Three leads come up the axis of a robot's last joint into the tool head. Two go on through a circuit board to plugs on its top; the thinnest, the earth, turns off below the board to a lug screwed to the floor at (17, 0). The joint turns a full turn either way, and that twist must end below the board. Origin: the head's floor, on the axis.
- Floor: a 24 mm hole round the axis, and two M3 threads at (-13.75, ±10).
- Leads: 3, 2.5 and 1.5 mm thick, side by side along y, to stay on the axis.
- Board: underside at 15 mm, with a 12 mm hole for the two thicker leads.
- Pillars 5.5 mm wide stand at (0, ±17).
- The leads may need replacing in service.
- 400 a year.

The leads run upright, so they need an upright surface to be tied to, close beside the axis. I laser cut a small tee from 1.5 mm galvanised sheet and bend it once, at an inside radius of one thickness.

The foot lies on the floor with two 3.4 mm screw holes. It is 7 mm wide and ends 13.5 mm either side of the middle, clear of the pillars. A 7 mm neck reaches over the floor's hole and turns up. Its face is 1.5 mm from the axis, half the thickest lead, so the bundle stays central.

The tongue is as wide as the three leads together: 3 + 2.5 + 1.5 = 7 mm. One cable tie holds them, and ears 10 mm across at the top keep it from slipping off. The clamp is 9.7 mm high, which leaves 5.3 mm below the board. Deburred edges spare the insulation.

The model, in FreeCAD:

```python
"""Head clamp. Bent up beside the axis, at a radius of one thickness."""

import math
import FreeCAD as App
import Part
from FreeCAD import Vector

CLEAR = {2: 2.4, 2.5: 2.9, 3: 3.4, 4: 4.5, 6: 6.6}
TIE_STOP = 2.2
TIE_EAR = 2
BRACKET_POSTS = 34
BRACKET_T = 1.5
HEAD_WIRES_W, HEAD_WIRES_H, HEAD_TIE_Z = 7, 3, 5.5  # under the board the harness is tied to an upright tongue
HEAD_BEND_X = -HEAD_WIRES_H / 2 - 2 * BRACKET_T


def circle_of(pcd, count, start=0.0):
    turns = [math.radians(start + 360 * k / count) for k in range(count)]
    return [(pcd / 2 * math.cos(t), pcd / 2 * math.sin(t)) for t in turns]


HEAD_CLAMP_HOLES = circle_of(BRACKET_POSTS, 5)[2:4]


def tie_tongue(root, tie, width):
    """A tongue along x, from its root to the ears beyond its tie."""
    ears = tie + math.copysign(TIE_STOP + TIE_EAR / 2, tie - root)
    tongue = Part.makeBox(abs(ears - root), width, BRACKET_T, Vector(min(root, ears), -width / 2, 0))
    ear = Part.makeBox(TIE_EAR, width + 3, BRACKET_T, Vector(ears - TIE_EAR / 2, -(width + 3) / 2, 0))
    corners = [e for e in ear.Edges if e.BoundBox.ZLength > BRACKET_T / 2]
    return tongue.fuse(ear.makeFillet(0.8, corners)).removeSplitter()


def clamp_foot(holes):
    (x, y), _ = holes
    y = abs(y)
    r = 7 / 2
    foot = Part.Wire([
        Part.LineSegment(Vector(x + r, -y, 0), Vector(x + r, y, 0)).toShape(),
        Part.Arc(Vector(x + r, y, 0), Vector(x, y + r, 0), Vector(x - r, y, 0)).toShape(),
        Part.LineSegment(Vector(x - r, y, 0), Vector(x - r, -y, 0)).toShape(),
        Part.Arc(Vector(x - r, -y, 0), Vector(x, -y - r, 0), Vector(x + r, -y, 0)).toShape(),
    ])
    return Part.Face(foot).extrude(Vector(0, 0, BRACKET_T))


def head_clamp_foot(end):
    """The flat part of the tool head's clamp, with its neck running on to that x."""
    root = HEAD_CLAMP_HOLES[0][0]
    neck = Part.makeBox(end - root, HEAD_WIRES_W, BRACKET_T, Vector(root, -HEAD_WIRES_W / 2, 0))
    foot = clamp_foot(HEAD_CLAMP_HOLES).fuse(neck)
    for x, y in HEAD_CLAMP_HOLES:
        foot = foot.cut(Part.makeCylinder(CLEAR[3] / 2, BRACKET_T + 2, Vector(x, y, -1)))
    return foot.removeSplitter()


foot = head_clamp_foot(HEAD_BEND_X)

w = HEAD_WIRES_W / 2
neck_end = Part.Face(Part.makePolygon([
    Vector(HEAD_BEND_X, -w, 0),
    Vector(HEAD_BEND_X, w, 0),
    Vector(HEAD_BEND_X, w, BRACKET_T),
    Vector(HEAD_BEND_X, -w, BRACKET_T),
    Vector(HEAD_BEND_X, -w, 0),
]))
bend = neck_end.revolve(Vector(HEAD_BEND_X, 0, 2 * BRACKET_T), Vector(0, -1, 0), 90)

upright = App.Placement(Vector(-HEAD_WIRES_H / 2, 0, 0), App.Rotation(Vector(0, 1, 0), -90))
tongue = tie_tongue(2 * BRACKET_T, HEAD_TIE_Z, HEAD_WIRES_W).transformed(upright.toMatrix())

result = foot.multiFuse([bend, tongue]).removeSplitter()
Part.show(result)
```
